- A guard post that stands beside a steel cabinet and is tied to it. 60 a year.
- Heights are from the floor. The foot drops over a round spigot, Ø49 × 160, and is locked to it from the left face.
- Behind the post, 13 away, is the cabinet, with M6 threads at 338 and 1,598 on the post's centre line. Spacers fill the gap. The screws are 30 long and can only be reached from the front.
- On the right face hangs a 5 mm pane, from 170 to 2,165, with M5 screws at 300, 880, 1,460 and 2,040.
- Worst load: 500 N against the pane's top edge.
- Indoors, with coolant splashes.

Tied at 338 and 1,598, the post sticks up freely only above the upper tie. There 500 N × 567 gives 284 N m, or 16 MPa in a 60 × 60 × 5 tube with its rounded corners. Its inside of 50 leaves 1 of play over the 49 spigot, which the section's weld seam and tolerances can use up: a side 0.6 under size with walls 0.5 over leaves 48.4, less the seam. So the lowest 160 is ground out inside, after tapping and before coating, until a gauge of 49.3 drops in to that depth. The model shows the nominal 50, where there is nothing to grind. The 5 mm wall holds threads: M8 at 30 and 130 for the set screws on the left, and M5 at four heights for the pane on the right.

The ties have to be reached through the post. The rear wall has holes of 6.6 for the M6 screws. Opposite them the front wall has holes of 12, through which screw and key go in, so the heads end up inside and out of the way. It is sawn to 2,170, just above the pane, from S235 section, drilled and tapped in a jig, ground out at the foot and powder coated.

The model, in CadQuery:

```python
"""Right return post."""

import cadquery as cq

DECK_Z = 230
SEAM_Z = 1705
SIDE_PANEL_MID = (DECK_Z + SEAM_Z) / 2
NOSE_SCREW_Z = [SIDE_PANEL_MID + k * 630 for k in (-1, 0, 1)]
POST = 60
POST_WALL = 5
POST_H = 2170
PANEL_SCREW_Z = (300, 880, 1460, 2040)
POST_SCREW_Z = (30, 130)
WALL_TIE_Z = NOSE_SCREW_Z[::2]
KEY_HOLE_D = 12
CLEAR = {3: 3.4, 4: 4.5, 5: 5.5, 6: 6.6, 8: 9, 10: 11, 12: 13.5, 16: 17.5}
WAYS = {"+X": ("YZ", 1), "-X": ("YZ", -1), "+Y": ("XZ", -1), "-Y": ("XZ", 1)}


def hollow_bar(w, h, wall, length):
    outer = cq.Workplane("XY").rect(w, h).extrude(length).edges("|Z").fillet(1.5 * wall)
    inner = cq.Workplane("XY").rect(w - 2 * wall, h - 2 * wall).extrude(length).edges("|Z").fillet(0.5 * wall)
    return outer.cut(inner)


def post_holes(way, spots, d):
    """Drills for one wall of the post, from its middle outwards; a spot is (across, height)."""
    plane, side = WAYS[way]
    return cq.Workplane(plane).pushPoints(spots).circle(d / 2).extrude(side * POST)


def stacked(heights):
    return [(0, z) for z in heights]


RETURN_TIES = stacked(WALL_TIE_Z)

post = (
    hollow_bar(POST, POST, POST_WALL, POST_H)  # the lowest 160 is ground out inside until a gauge of 49.3 drops in
    .cut(post_holes("-X", stacked(POST_SCREW_Z), 8))
    .cut(post_holes("+X", stacked(PANEL_SCREW_Z), 5))
    .cut(post_holes("+Y", RETURN_TIES, CLEAR[6]))
    .cut(post_holes("-Y", RETURN_TIES, KEY_HOLE_D))  # the screw and its key go in here
)

result = post
```
